Keep water out from under the removable top deck of a spraying drone. The deck screws down onto an upright plastic rim and stops 2 mm above it. Seen from above, the rim encloses a U: 248.8 mm wide and 136.8 mm long outside, with a battery bay 169.2 mm wide cutting 97 mm into it from the front edge, centred. The rim is 2.4 mm wide along both legs of the U and 3.1 mm wide across the back, on either side of the rear compartment. In the top of each outer side, 83.4 mm behind the front edge, an antenna lead passes through a notch 2.4 mm wide and deep. In the front of each leg a rubber cable seal, flush with the rim, fills a gap 22.6 mm wide. Both are closed round the cables with silicone after wiring. The deck is light plastic on a few small screws, so it can't press hard. It comes off now and then for service, and the machine is hosed down. 3,000 a year.

A light deck on few screws bends if the seal is stiff, so I use soft closed-cell EPDM foam rather than solid rubber. Open-cell foam would let water through at so light a squeeze. Sheet 3 mm thick squeezed into the 2 mm gap is compressed by a third, which also takes up unevenness in two moulded parts. It can't fill the 2.4 mm deep notches of the antenna leads: there the silicone must come up flush with the rim, or water runs in under the strip.

The gasket is one closed loop that follows the whole U, so there are no butt joints to leak at the corners. Its strip is 3.2 mm wide all round. That covers the 3.1 mm runs across the back; along the legs it overhangs the 2.4 mm rim by 0.8 mm on the inside, which does no harm and avoids a still narrower strip.

The loop is flat and of one thickness, so a steel-rule die cuts it whole from self-adhesive sheet. The adhesive keeps it on the rim when the deck is lifted.

The model, in build123d:

```python
"""Deck gasket. It stands on z = 0, the top of the rim. The rim's front edge is at y = 84.6, its centre line at x = 0."""

import math
from functools import cache
from build123d import *

WALL = 3.2
TAIL_FRONT = 84
TAIL_BACK = 222
TAIL_HALF = 125
BAY_HALF = 84
BAY_BACK = 181
GASKET_SHEET = 3


def across(half):
    """The whole outline of a right half."""
    return [*half, *[(-u, v) for u, v in reversed(half) if u]]


def sides_of(points):
    """A point and the outward normal of each side of an outline."""
    pairs = list(zip(points, [*points[1:], points[0]]))
    turn = math.copysign(1, sum(a[0] * b[1] - b[0] * a[1] for a, b in pairs))
    return [(Vector(a), Vector(b[1] - a[1], a[0] - b[0]).normalized() * turn) for a, b in pairs]


def inset(points, by):
    sides = sides_of(points)
    return [tuple(p - (m + n) * (by / (1 + m.dot(n))))[:2] for (_, m), (p, n) in zip([sides[-1], *sides], sides)]


def rim_gasket(plan):
    """Lies on a rim of the frame, 3.2 wide."""
    with BuildPart() as gasket:
        with BuildSketch():
            Polygon(*plan, align=None)
            Polygon(*inset(plan, WALL), align=None, mode=Mode.SUBTRACT)
        extrude(amount=GASKET_SHEET)
    return gasket.part


DECK_GASKET_PLAN = across([(BAY_HALF + 0.6, BAY_BACK + 0.6), (BAY_HALF + 0.6, TAIL_FRONT + 0.6), (TAIL_HALF - 0.6, TAIL_FRONT + 0.6), (TAIL_HALF - 0.6, TAIL_BACK - 0.6)])


@cache
def make_deck_gasket():
    return rim_gasket(DECK_GASKET_PLAN)


result = make_deck_gasket()
```
